A drone's boom is a metal tube inside a thin plastic fairing. The fairing needs a light internal support that keeps it centred on the tube.

- Datum: x aft, with the fairing's nose at x 438; z up from the floor. The support's front face is at x 800.
- Fairing: 56 mm wide, z 325 to 380, a superellipse of exponent 2.9, 1 mm wall. Its two halves are joined along top and bottom, with 0.2 mm glass tape inside the seams.
- Tube: 28 mm outside, axis at z 346.
- The fairing grows with heat and must be free to slide along the tube by 1 mm each way.
- Three leads, up to 4.5 mm thick, run above the tube at about z 367.
- Hand grip: 50 N.
- 200 a year.

The support only keeps a skin in shape, so weight matters more than strength. Structural foam sheet, 6 mm thick, is light, glues to the skin and is routed to outline in one setting.

The outline follows the inside of the fairing with a 0.1 mm glue line. Top and bottom are cut flat by 1.5 mm, so the seam tapes pass without lifting the skin.

The tube's hole is 28.2 mm. It is not glued, so the support travels with the fairing as it grows. A 50 N grip presses on 28 x 6 mm of foam, 0.3 MPa.

A slot 18 mm wide, open at the top, starts 17 mm above the tube's axis and takes the three leads. About 3 mm of foam stays between slot and tube, so the hole remains a closed ring and the leads can't rub on the metal.

CAD program (build123d, mm):

```python
"""Boom former A."""

import math
from bisect import bisect
from functools import cache
from itertools import accumulate, pairwise
from build123d import *

BOND = 0.1  # glue line to the fairing, and free play round the tube
BOOM_WALL = 1.0
FOAM = 6
BOOM_NOSE = 45
BOOM_FULL = 2.9
BOOM = [(438, 22, 312, 357), (550, 28, 313, 375), (700, 28, 324, 383), (850, 28, 326, 379), (1100, 28, 321, 376), (1280, 28, 297, 369), (1420, 28, 264, 357), (1500, 28, 265, 351), (1610, 27, 275, 344), (1750, 25, 272, 334), (1980, 22, 263, 320)]
TUBE_D = 28
TUBE_X = (520, 1150, 1390, BOOM[-1][0] - 2)
TUBE_Z = (346, 294)
DROP_X = 1061
FORMER_X = (800, 1700, 1900, 1005)
UPRIGHT = Rot(90, 0, 0)  # stands the fairing's parting plane on edge
CUT, KEEP = Mode.SUBTRACT, Mode.INTERSECT


def blend(rows, count):
    """Rows at even steps, on curves that pass through the given ones and never overshoot them."""
    steps = [math.hypot(b[0] - a[0], max(abs(v - u) for u, v in zip(a[1:], b[1:]))) for a, b in pairwise(rows)]
    rates = [[(v - u) / h for u, v in zip(a, b)] for (a, b), h in zip(pairwise(rows), steps)]
    slopes = [rates[0], *([2 * p * q / (p + q) if p * q > 0 else 0 for p, q in zip(a, b)] for a, b in pairwise(rates)), rates[-1]]
    out = []
    for i in range(count):
        s, k = i * sum(steps) / (count - 1), 0
        while k < len(steps) - 1 and s > steps[k]:
            s, k = s - steps[k], k + 1
        t, h = s / steps[k], steps[k]
        out.append(tuple((1 + 2 * t) * (1 - t) ** 2 * a + t * (1 - t) ** 2 * h * p + t * t * (3 - 2 * t) * b + t * t * (t - 1) * h * q for a, b, p, q in zip(rows[k], rows[k + 1], slopes[k], slopes[k + 1])))
    return out


def arch(x, y0, y1, high, full, lean=0.03):
    """Half a full oval across X, from y1 over its crown to y0; its sides lean in for draft."""
    y, half, lean = (y0 + y1) / 2, (y1 - y0) / 2, lean * abs(high)
    turns = [k * math.pi / 400 for k in range(401)]
    rise = [abs(math.sin(t)) ** (2 / full) if 0 < k < 400 else 0 for k, t in enumerate(turns)]
    fine = [Vector(x, y + (half - lean * r) * math.copysign(abs(math.cos(t)) ** (2 / full), math.cos(t)), high * r) for t, r in zip(turns, rise)]
    run = [0, *accumulate((b - a).length for a, b in pairwise(fine))]
    spots = [(bisect(run, s := run[-1] * k / 12) - 1, s) for k in range(1, 12)]
    points = [fine[0], *(fine[i] + (fine[i + 1] - fine[i]) * ((s - run[i]) / (run[i + 1] - run[i])) for i, s in spots), fine[-1]]
    ways = [Vector(0, -lean, way * high).normalized() * (run[-1] / 12) for way in (1, -1)]
    return Edge.make_spline(points, ways, parameters=list(range(13)), scale=False)


def hull_rows(rows, nose, wall, count):
    """Rows (x, y0, y1, z0, z1) with a domed nose, drawn in by the wall."""
    if nose:
        x, y0, y1, z0, z1 = rows[0]
        y, half = (y0 + y1) / 2, (y1 - y0) / 2
        rows = [(x + nose * (1 - math.sqrt(1 - f * f)), y - half * f, y + half * f, z0 * f, z1 * f) for f in (0.12, 0.25, 0.4, 0.55, 0.7, 0.82, 0.9, 0.96)] + rows[1:]
    rows, out = blend(rows, count), []
    for k, r in enumerate(rows):
        a, b = rows[max(k - 1, 0)], rows[min(k + 1, count - 1)]
        slopes = [math.atan2(b[i] - a[i], b[0] - a[0]) * (-1) ** i for i in range(1, 5)]
        lean = sum(slopes) / 4 if k < count - 1 else 0
        out.append((r[0] + wall * math.sin(lean), *(r[i] - (-1) ** i * wall * (1 - math.sin(lean) * math.sin(s)) / math.cos(s) for i, s in enumerate(slopes, 1))))
    return out


def hull(rows, full):
    """A smooth solid along X, parted at z = 0; full: how square it is above and below."""
    return Solid.make_loft([Wire([arch(x, y0, y1, z1, full[0]), arch(x, y0, y1, z0, full[1])]) for x, y0, y1, z0, z1 in rows])


@cache
def boom_body(wall=0):
    """Lying on its side: y is the height."""
    return hull(hull_rows([(x, low, top, -w, w) for x, w, low, top in BOOM], BOOM_NOSE, wall, 70), (BOOM_FULL,) * 2)


FAR = 3000


def across(x):
    return Plane.YZ.offset(x)


def cut_through(body, plane):
    """The body's section, in the plane's own coordinates."""
    return plane.to_local_coords((body & Face.make_rect(2 * FAR, 2 * FAR, plane)).faces()[0])


def common(faces):
    return (faces[0] & faces[1]).faces()[0]


def tube_z(x):
    return TUBE_Z[x > TUBE_X[1]]


k = 0

x = FORMER_X[k]
outline = common([cut_through(UPRIGHT * boom_body(BOOM_WALL + BOND), across(x + dx)) for dx in (0, FOAM)])
with BuildPart() as former:
    with BuildSketch(across(x)):
        add(outline)
        with Locations(outline.bounding_box().center()):
            Rectangle(FAR, outline.bounding_box().size.Y - 3, mode=KEEP)  # flats for the seam tapes
        with Locations((0, tube_z(x))):
            Circle(TUBE_D / 2 + BOND, mode=CUT)
            if x < DROP_X:
                with Locations((0, TUBE_D / 2 + 3)):
                    Rectangle(18, 30, align=(Align.CENTER, Align.MIN), mode=CUT)
    extrude(amount=FOAM)

result = former.part
```
